- Spaces two bearings on a reducer's input shaft and passes thrust of up to 410 N between their inner rings.
- Datum: the front face of the rear bearing's inner ring.
- Shaft: 30.01 mm, turning at up to 6,500 rpm together with both inner rings.
- Rear bearing: its inner ring is oval, 34.9 to 36.1 mm inside and 38.1 to 39.3 mm outside.
- Front bearing: starts 1.5 mm from the datum. Its inner ring is 30 mm inside and 33.8 mm outside. Its shields and outer ring stand still and begin at about 34 mm.
- Grease all round; 5,000 a year.

Only 1.5 mm lies between the two bearings, and one side must reach far out while the other must not. The collar is therefore stepped. Its rear part is 39 mm across and covers the wall of the oval ring nearly to its outermost point. The last 0.5 mm is reduced to 33 mm, so it touches only the front bearing's inner ring and stays 0.5 mm off the parts that stand still.

The small face carries 410 N at 410 / 118 mm² = 3.5 MPa. Bending asks for more: the thrust enters through the oval ring's wall, on average 37.1 mm across, and leaves at 31.8 mm, which is 2.65 mm further in. This tries to dish the collar with 410 × 2.65 / 2π = 173 N mm. The 1 mm flange alone, 4.48 mm wide, has a section modulus of 4.48 × 1² / 6 = 0.75 mm³ and so sees about 230 MPa. Normalised C45 yields at about 340 MPa, so plain C45 is enough. It is turned from tube, parted off and ground on both faces, since they set the bearings' distance and squareness. Tumbling takes off the burrs.

A bore of 30.04 mm slides over the journal with 0.03 mm of play. The collar need not be centred any closer, as it is clamped between flat faces.

The part in OpenSCAD (millimetres):

```openscad
// Collar. Stands between the inner rings of the oval rear bearing and the front bearing.
//
// Z points to the front, and the brief's datum lies at Z = 32.

$fn = 96;

COVER_Z = 33.5;  // the front bearing starts here
SHAFT_D = 30.0;  // nominal; the journal under the collar measures 30.01
LEAD_IN = 0.3;
BALL_Z = 28.0;
FRONT_BEARING_Z = COVER_Z;
WAVE_WIDTH = 8.0;
WAVE_Z = BALL_Z - WAVE_WIDTH / 2;
SHAFT_BODY_D = 33.0;
COLLAR_D = 39.0;
COLLAR_PLAY = 0.04;
COLLAR_STEP = 0.5;
COLLAR_Z = WAVE_Z + WAVE_WIDTH;

// The face that a round piece is revolved from; corners are [diameter, height].
module half_section(corners) {
    polygon([for (c = corners) [c[0] / 2, c[1]]]);
}

bore = SHAFT_D + COLLAR_PLAY;
step_z = FRONT_BEARING_Z - COLLAR_STEP;

module collar() {
    rotate_extrude()
        half_section([
            [bore, COLLAR_Z],
            [COLLAR_D, COLLAR_Z],
            [COLLAR_D, step_z],
            [SHAFT_BODY_D, step_z],
            [SHAFT_BODY_D, FRONT_BEARING_Z],
            [bore + 2 * LEAD_IN, FRONT_BEARING_Z],
            [bore, FRONT_BEARING_Z - LEAD_IN]
        ]);
}

collar();
```
